A lever with a hook locks the folding arm of our drone. Please design the pin that the hook pulls on. It must also adjust the latch: the surface under the hook has to move by at least 0.3 mm each way, and then stay locked.

The pin crosses two aluminium ears, each 4.9 mm thick, with a 6.2 mm slot between them for the 6 mm wide hook. One ear has a 6.0 mm hole, the other a 4.03 mm hole, in line. The pin can only go in from the side of the larger hole. The lever's underside passes 5 mm above the pin's centre and reaches 12 mm to each side of the slot's middle.

The hook pulls with about 600 N and slides on the pin at every closing. Spray gets everywhere. 240 a year.

An eccentric gives the adjustment without extra pieces. The part under the hook is 5 mm in diameter and set 0.4 mm off centre, so turning the pin moves the surface 0.4 mm each way. At its furthest it reaches 2.9 mm from the axis, and still passes the 6 mm hole.

Behind it a 5.96 mm head fills the larger hole and ends in two flats, 4 mm apart, that stand 3 mm out of the ear for a spanner. In front, a 4 mm tail goes through the far ear and carries an M4 thread. A lock nut there draws the eccentric's shoulder against the ear and holds the setting. The nut stays below the lever.

Each end takes half of the 600 N, only 24 MPa of shear in the tail. Wear decides the material: stainless 420, turned, milled and hardened, resists both the sliding hook and the spray.

The model, in CadQuery:

```python
"""Catch pin. z = 0 is the eccentric's shoulder, which the nut draws against the far ear."""

import cadquery as cq

LEAD_IN = 0.4
SPINE_W = 16
PIN_D = 6
PIN_PLAY = 0.04
DOWEL_D = 4
WEB_SLOT = 6.2
CATCH_D = 5
CATCH_THROW = 0.4
CATCH_TAIL = 11
CATCH_FLATS = (4, 3)

CATCH_END = (SPINE_W + WEB_SLOT) / 2 + CATCH_FLATS[1]

flats, flats_l = CATCH_FLATS
dowel = cq.Workplane("XY").circle(DOWEL_D / 2).extrude(-CATCH_TAIL).faces("<Z").chamfer(LEAD_IN)
eccentric = cq.Workplane("XY").center(CATCH_THROW, 0).circle(CATCH_D / 2).extrude(WEB_SLOT)
head = (
    cq.Workplane("XY")
    .workplane(offset=WEB_SLOT)
    .circle((PIN_D - PIN_PLAY) / 2)
    .extrude(CATCH_END - WEB_SLOT)
)
sides = (
    cq.Workplane("XY")
    .workplane(offset=CATCH_END)
    .pushPoints([(0, side * (flats / 2 + PIN_D) / 2) for side in (-1, 1)])
    .rect(PIN_D, PIN_D - flats / 2)
    .extrude(-flats_l)
)
pin = dowel.union(eccentric).union(head).cut(sides)

result = pin
```
